A servo turns a rover's camera head 90° each way through a bought cross-slot coupling disc, which lets the two shafts lie slightly out of line, and this part links the servo's output to that disc. Measured up from the output's flat face, which is 20.5 mm across and 2 mm thick with four M2 threads on a 16 mm circle, the disc is 24 mm across and begins at 6 mm; its lower slot is 6 mm wide, 3.5 mm deep and lies at 45° to the threads. The servo stalls at 1.9 N m, no screw may touch the servo's case under the output, and ten are needed a year.

Only 6 mm lie between output and disc, and the screw heads have to fit in there too. So the part is a 24 mm disc with a thin floor of 3.4 mm and one tongue across it.

M2 × 5 screws reach 1.6 mm into the 2 mm output and end 0.4 mm short of the case. Their 2 mm heads stop at 5.4 mm, 0.6 mm under the coupling disc. The tongue lies between the screws, with about 0.8 mm to each head.

It is 5.92 mm wide, so it slides in the 6 mm slot with little lost motion, and it rises to 9.5 mm, the slot's full depth. At 1.9 N m its ends press with only some 120 N each, which aluminium bears easily.

The blank is turned from 6061-T6 with a 4 mm bore, then both sides of the tongue are milled away and the four 2.2 mm holes drilled.

The part in OpenSCAD (millimetres):

```openscad
// Horn adapter.

$fn = 96;
eps = 0.01;

CASE_Z = 45;
FRAME_T = 4;
FRAME_TOP = CASE_Z + FRAME_T;
HEAD_FOOT_TOP = FRAME_TOP + FRAME_T;
SERVO_T = 34;
HORN_T = 2;
HORN_SCREW_R = 8;
HORN_FLOOR = 3.4;    // under the head of a horn's screw, which then ends 0.4 short of the servo's case
HORN_TOP = HEAD_FOOT_TOP + SERVO_T + HORN_T;
COUPLING_D = 24;
COUPLING_T = 9;
COUPLING_Z = HORN_TOP + 6;
TONGUE_W = 6;
TONGUE_H = 3.5;
TONGUE_PLAY = 0.08;

// A plain hole, downward from the current place.
module bore(d, depth) {
    translate([0, 0, -depth - eps])
        cylinder(d = d, h = depth + 2 * eps);
}

// Places evenly spaced on a circle about z.
module round_about(radius, count, z, start = 0) {
    for (k = [0 : count - 1])
        rotate([0, 0, start + 360 * k / count])
            translate([radius, 0, z])
                children();
}

// What is cut away on both sides of a coupling's tongue, which lies along x.
module beside_tongue() {
    difference() {
        square([1.5 * COUPLING_D, 1.25 * COUPLING_D], center = true);
        square([1.5 * COUPLING_D + 2 * eps, TONGUE_W - TONGUE_PLAY], center = true);
    }
}

module horn_adapter() {
    height = COUPLING_Z + TONGUE_H - HORN_TOP;

    difference() {
        cylinder(d = COUPLING_D, h = height);
        translate([0, 0, height])
            bore(4, height);
        translate([0, 0, HORN_FLOOR])
            linear_extrude(height = COUPLING_T)
                beside_tongue();
        round_about(HORN_SCREW_R, 4, HORN_FLOOR, 45)
            bore(2.2, HORN_FLOOR);
    }
}

horn_adapter();
```
